This bracket hangs one shoulder drive of a delta robot under a ceiling plate. Make 120 a year; dry, indoor.

Datum: shoulder axis, horizontal, and the seat of the reducer's flange. The reducer comes in from the motor side: pilot 110, flange 145, eight M5 screws on a 135 circle, the first 22.5° from horizontal. The ceiling plate's underside is 216 above the axis. Its three M10 screws come down at x = -95, -15 and 65, its two 8 mm pins at x = -55 and 25, all in a line 4 mm to the motor side of the seat. The arm sweeps past 32 mm to the other side of the seat. With the arm level, a 6 mm setting pin passes through it into the bracket at x = 84, 27 above the axis.

Loads: 240 Nm about the axis, 730 N sideways at the axis, and 13 kg of drive with its centre of mass 100 mm toward the motor.

Position matters more than strength here, since three of these set a robot's geometry. I mill it from 40 mm 6061-T6 plate, with the 110 H7 bore and the flange seat cut in one set-up, so they come true to each other. The seat lies 24 mm deep in a 150 recess. That leaves 16 mm of metal for the M5 threads and 16 mm of air to the arm.

The head is 200 mm wide. Torque and side force together tip it with 240 + 730 × 0.216 = 398 Nm. Over the 180 mm from an end screw to the far edge, that is 2.2 kN on one M10. The drive's overhang adds 13 Nm over half the thickness, about 0.65 kN shared by three screws.

The M10 holes are 27 deep, because aluminium threads want length. Between bore and head a pocket leaves a 12 mm web, open to the motor side. The setting pin gets a reamed hole.

The model, in build123d:

```python
"""Drive bracket. Hangs from the ceiling plate; the shoulder's axis is Z, y is up, and the reducer goes in from -Z.
z = 0 is the face on the motor side; the seat of the reducer's flange is at z = 24."""

import math
from build123d import *

Y = Vector(0, 1, 0)
Z = Vector(0, 0, 1)
CUT = Mode.SUBTRACT
FRAME_T = 4  # sheet of the welded frame
ROOF_Z = 2475
BEAM_W = 100
BEAM_Z = ROOF_Z - FRAME_T - BEAM_W / 2
SHOULDER_Z = 2130
BASE_T = 25
BASE_Z = BEAM_Z - BEAM_W / 2 - BASE_T
BRACKET_R, BRACKET_Y, BRACKET_T = 100, 40, 40
BRACKET_H, BRACKET_TOP = BASE_Z - SHOULDER_Z, (-115, 85)  # its head, from the shoulder's axis
BRACKET_SCREWS, BRACKET_DOWELS = (-95, -15, 65), (-55, 25)
OUTPUT_Y = 27
REDUCER_PILOT = 110
REDUCER_FLANGE = 145
REDUCER_PCD = 135
REDUCER_SEAT = 29
BRACKET_SEAT, BRACKET_WEB = BRACKET_Y + BRACKET_T - OUTPUT_Y - REDUCER_SEAT, 12
MASTER_AT, MASTER_D = (84, 27), 6  # with the arm level, a pin through arm and bracket sets the axis's zero


def sin(degrees):
    return math.sin(math.radians(degrees))


def cos(degrees):
    return math.cos(math.radians(degrees))


def ring(diameter, count, start=0, z=0):
    """Points on a bolt circle about Z."""
    return [(diameter / 2 * cos(start + 360 * k / count), diameter / 2 * sin(start + 360 * k / count), z) for k in range(count)]


def block(xs, ys, zs, mode=Mode.ADD, radius=0, about=Axis.Z):
    """A box between two values on each axis; radius rounds its edges along one axis."""
    (x0, x1), (y0, y1), (z0, z1) = sorted(xs), sorted(ys), sorted(zs)
    box = Solid.make_box(x1 - x0, y1 - y0, z1 - z0, Plane((x0, y0, z0)))
    add(box.fillet(radius, box.edges().filter_by(about)) if radius else box, mode=mode)


def boss(diameter, starts, way, length, mode=Mode.ADD):
    """Round bosses that run from each start along way."""
    add([Solid.make_cylinder(diameter / 2, length, Plane(start, z_dir=way)) for start in starts], mode=mode)


def drill(diameter, starts, way, depth):
    boss(diameter, starts, way, depth, CUT)


inner, outer = BRACKET_TOP
with BuildPart() as bracket:
    with BuildSketch():
        with BuildLine():
            left, right = (-BRACKET_R * cos(30), BRACKET_R * sin(30)), (BRACKET_R * cos(30), BRACKET_R * sin(30))
            ThreePointArc(left, (0, -BRACKET_R), right)
            TangentArc(right, (outer, BRACKET_H - 25), tangent=(-sin(30), cos(30)))
            Polyline((outer, BRACKET_H - 25), (outer, BRACKET_H), (inner, BRACKET_H), (inner, BRACKET_H - 25))
            TangentArc(left, (inner, BRACKET_H - 25), tangent=(sin(30), cos(30)))
        make_face()
    extrude(amount=BRACKET_T)
    Hole(REDUCER_PILOT / 2)  # H7
    drill(REDUCER_FLANGE + 5, [(0, 0, 0)], Z, BRACKET_SEAT)
    drill(5, ring(REDUCER_PCD, 8, 22.5), Z, BRACKET_T)  # M5
    block((-52, 44), (98, 168), (0, BRACKET_T - BRACKET_WEB), CUT, 16)
    drill(10, [(x, BRACKET_H, BRACKET_T / 2) for x in BRACKET_SCREWS], -Y, 27)  # M10
    drill(8, [(x, BRACKET_H, BRACKET_T / 2) for x in BRACKET_DOWELS], -Y, 14)  # H7
    drill(MASTER_D, [(*MASTER_AT, 0)], Z, BRACKET_T)  # H7

result = bracket.part
```
